- Task: sweeps dirt from corners into the path of a robot vacuum.
- Datum: floor, and the brush's upright axis; mm.
- Hub insert, acetal: plate 17 across from height 11.1 to 12.7, with three notches 2.4 wide in its edge; a 6.2 stub below, down to 9.5. A 9 mm drive shaft stands on the plate; the hub's split square, 4.4 across with barbs, rises from the plate to height 25.1 and snaps into it.
- Bristles: three nylon tufts, 2.2 across at the root and 48 long, equally spaced; tips must sweep a radius of 79 and touch the floor.
- Above: the carrying arm's skirt, inside 22.4, ends at height 16.5.
- Drive: 200 rpm, 0.12 N m at peak.
- Strikes skirting boards and chair legs; picks up hair.
- Annual need: 300,000.

The brush hits furniture all day, so its arms must bend and recover. I mould them in TPU, over the acetal hub and the roots of the tufts in one shot. The rubber fills the hub's three notches, which carry the torque, and closes round the plate.

Three arms slope from the hub down to a height of about 5 mm at the tufts. The tufts start at radius 31 and dip by 9 degrees (`TUFT_DIP`). Their free tips lie 48 sin 9° - 5.9 = 1.6 mm below floor level, so the floor bends them up and keeps them pressed on it, and 48 mm of bristle reaches radius 79. Moulded at 6.5 degrees, about the angle to which the floor bends them, they would only graze it: the middle of each tip would stand 5.9 - 48 sin 6.5° = 0.5 mm up, and a few tenths of tolerance or wear would lift the tuft clear. Each arm encloses about 4 mm of its tuft.

If one tip catches, the peak torque puts 0.12 / 0.079 = 1.5 N on it. At radius 22, where the arm is narrowest, it is 4.6 wide and about 3.1 high, and sees some 8 MPa: it flexes without tearing.

The dome is 21 across at its top, narrower than the skirt above, and ends 0.1 below it. A 13.4 recess in the top leaves the plate bare for the drive shaft.

The part in FreeCAD (millimetres):

```python
"""Side brush."""

import math
import FreeCAD as App
import Part
from FreeCAD import Vector


def slope(angle):
    return math.tan(math.radians(angle))


O = Vector(0, 0, 0)
Z = Vector(0, 0, 1)
HUB_PLATE = (11.1, 12.7)
DOME_Z = (9.5, 16.4)
BRUSH_ARMS = 3
TUFT_ROOT = (31, 5.9)
TUFT_DIP = 9  # as moulded; the floor bends the tufts up to about 6.5


def outline(*corners):
    """A closed upright face through (x, z) or (x, z, corner radius)."""
    points = [Vector(c[0], 0, c[1]) for c in corners]
    ends, arcs = [], []
    for i, c in enumerate(corners):
        p = points[i]
        if len(c) > 2:
            r = c[2]
            u = (points[i - 1] - p).normalize()
            v = (points[(i + 1) % len(points)] - p).normalize()
            half = u.getAngle(v) / 2
            start, end = p + u * (r / math.tan(half)), p + v * (r / math.tan(half))
            middle = p + (u + v).normalize() * (r / math.sin(half) - r)
            ends.append((start, end))
            arcs.append(Part.Arc(start, middle, end).toShape())
        else:
            ends.append((p, p))
            arcs.append(None)
    edges = []
    for i, arc in enumerate(arcs):
        if arc:
            edges.append(arc)
        edges.append(Part.LineSegment(ends[i][1], ends[(i + 1) % len(ends)][0]).toShape())
    return Part.Face(Part.Wire(edges))


def around(shape, start=0):
    """One copy of the shape for each arm."""
    return [shape.rotated(O, Z, start + 360 / BRUSH_ARMS * k) for k in range(BRUSH_ARMS)]


def make_brush_hub():
    """The hub plate that the rubber is moulded around."""
    low, high = HUB_PLATE
    plate = Part.makeCylinder(8.5, high - low, Vector(0, 0, low))
    key = Part.makeBox(2.2, 2.4, high - low, Vector(6.8, -1.2, low))
    return plate.cut(around(key, 60))  # keys the rubber


foot, top = DOME_Z
side = outline((6, 14), (20, 11.8, 20), (35.2, 7.2), (34.8, 3.6), (30, 4.4, 8), (20, 9, 12), (6, 11.2))
plan = [(5, -3.6), (22, -2.3), (36, -2.6), (36, 2.6), (22, 2.3), (5, 3.6), (5, -3.6)]
plan = Part.Face(Part.makePolygon([Vector(x, y, 0) for x, y in plan]))
arm = side.translated(Vector(0, -4, 0)).extrude(Vector(0, 8, 0)).common(plan.extrude(Vector(0, 0, 20)))

dome = outline((3.1, foot + 0.1), (10.8, foot + 0.5, 2.5), (10.5, top), (3.1, top)).revolve(O, Z, 360)
brush = dome.multiFuse(around(arm)).removeSplitter()

depth = top - (HUB_PLATE[1] - 0.5)
recess = Part.makeCone(13.4 / 2, 13.4 / 2 - depth * slope(2), depth, Vector(0, 0, top), Vector(0, 0, -1))
brush = brush.cut(recess)
brush = brush.cut(make_brush_hub())

dip = math.radians(TUFT_DIP)
tuft = Part.makeCylinder(1.1, 6, Vector(TUFT_ROOT[0], 0, TUFT_ROOT[1]), Vector(math.cos(dip), 0, -math.sin(dip)))
brush = brush.cut(around(tuft))

result = brush.removeSplitter()
Part.show(result)
```
